We need a cross plate for a welded steel pedestal that carries a robot's beam. Two of them stand upright across the pedestal, 125 mm apart, and keep its two side plates square when the load hangs out to one side.

Take the underside of the pedestal's top plate as datum. The foot's upper face lies 335.15 mm below it. The side plates' inner faces are 160.12 mm apart and run the full height. The plate is welded to the sides and the foot, and those three meet in continuous fillet welds of their own. The two cross plates close off a cell between sides, foot and top plate, and the whole pedestal is washed and powder-coated after welding.

The sideways load is at most 1.1 kN m, shared by the two plates and acting in their own plane. We build 600 plates a year.

The neighbours fix the outline, which leaves thickness and openings to settle. I cut it from 7.94 mm mild steel plate by laser: it welds readily, and the profile needs no further work.

The corners are sniped by 10 mm, so that the plate clears the weld beads where sides and foot meet. That makes the ends the weakest section, 140 mm wide. Half the load gives 550,000 / (7.94 × 140² / 6) = 21 MPa there, which is little for this steel, even with no help from the sides.

A 40 mm hole on the centre line, 80 mm below the top, vents the cell between the two plates during washing and coating. It sits in the middle of the width, where bending stress is lowest, and costs almost no strength.

CAD program (build123d, mm):

```python
"""Pedestal web."""

import math
from build123d import *

FOOT_T = 19.05
BEAM_TOP = 471
BEAM_H = 101.6
BEAM_Z = BEAM_TOP - BEAM_H
SOLE_PAD = (38.1, 5)
TOP_SEAT = (56, 2.5)
SIDE_T = 7.94
SIDE_Y = 88
TOP_T = 12.7
SOLE_Z = BEAM_Z - SOLE_PAD[1]
TOP_Z = SOLE_Z + TOP_SEAT[1] - TOP_T
SIDE_H, WEB_W = TOP_Z - FOOT_T, 2 * (SIDE_Y - SIDE_T)
WEB_VENT_D = 40
WEB_SNIPE = 10
CUT = Mode.SUBTRACT


def about(size, middle=0):
    return middle - size / 2, middle + size / 2


def rounded(corners, closed=True):
    """For each corner (a, b) or (a, b, radius): where its arc starts, its middle and its end; the bare point if it is sharp."""
    points, out = [Vector(*c[:2]) for c in corners], []
    for i, (corner, p) in enumerate(zip(corners, points)):
        if len(corner) < 3 or not corner[2]:
            out.append([p])
            continue
        back, on = (points[i - 1] - p).normalized(), (points[(i + 1) % len(points)] - p).normalized()
        half = math.acos(back.dot(on)) / 2
        leg, rise = corner[2] / math.tan(half), corner[2] / math.sin(half) - corner[2]
        out.append([p + back * leg, p + (back + on).normalized() * rise, p + on * leg])
    return out


def outline(corners, *windows):
    """A face with straight sides and rounded corners."""
    def wire(corners):
        turns, edges = rounded(corners), []
        for turn, following in zip(turns, turns[1:] + turns[:1]):
            if len(turn) == 3:
                edges.append(Edge.make_three_point_arc(*turn))
            if (following[0] - turn[-1]).length > 1e-6:
                edges.append(Edge.make_line(turn[-1], following[0]))
        return Wire(edges)
    face = Face(wire(corners), [wire(w) for w in windows])
    return face if face.normal_at().Z > 0 else -face


def disc(d, a=0, b=0):
    return Face(Wire.make_circle(d / 2, Plane((a, b, 0))))


def pad(axis, sections, span, mode=Mode.ADD):
    """Sketches the sections across an axis (x: y and z; y: x and z; z: x and y) and extrudes them over the span."""
    lo, hi = sorted(span)
    plane = {"x": Plane.YZ.offset(lo), "y": Plane.XZ.offset(-hi), "z": Plane.XY.offset(lo)}[axis]
    with BuildSketch(plane) as sketch:
        add(sections)
    extrude(sketch.sketch, amount=hi - lo, dir=plane.z_dir, mode=mode)


def pocket(axis, sections, span):
    pad(axis, sections, span, CUT)


def cross_plate(height):
    """A plate between the pedestal's sides; its corners are sniped to clear the weld beads."""
    y, s = WEB_W / 2, WEB_SNIPE
    return outline([(s - y, 0), (y - s, 0), (y, -s), (y, s - height), (y - s, -height), (s - y, -height), (-y, s - height), (-y, -s)])


with BuildPart() as web:
    pad("x", cross_plate(SIDE_H), about(SIDE_T))
    pocket("x", disc(WEB_VENT_D, 0, -2 * WEB_VENT_D), about(SIDE_T))

result = web.part
```
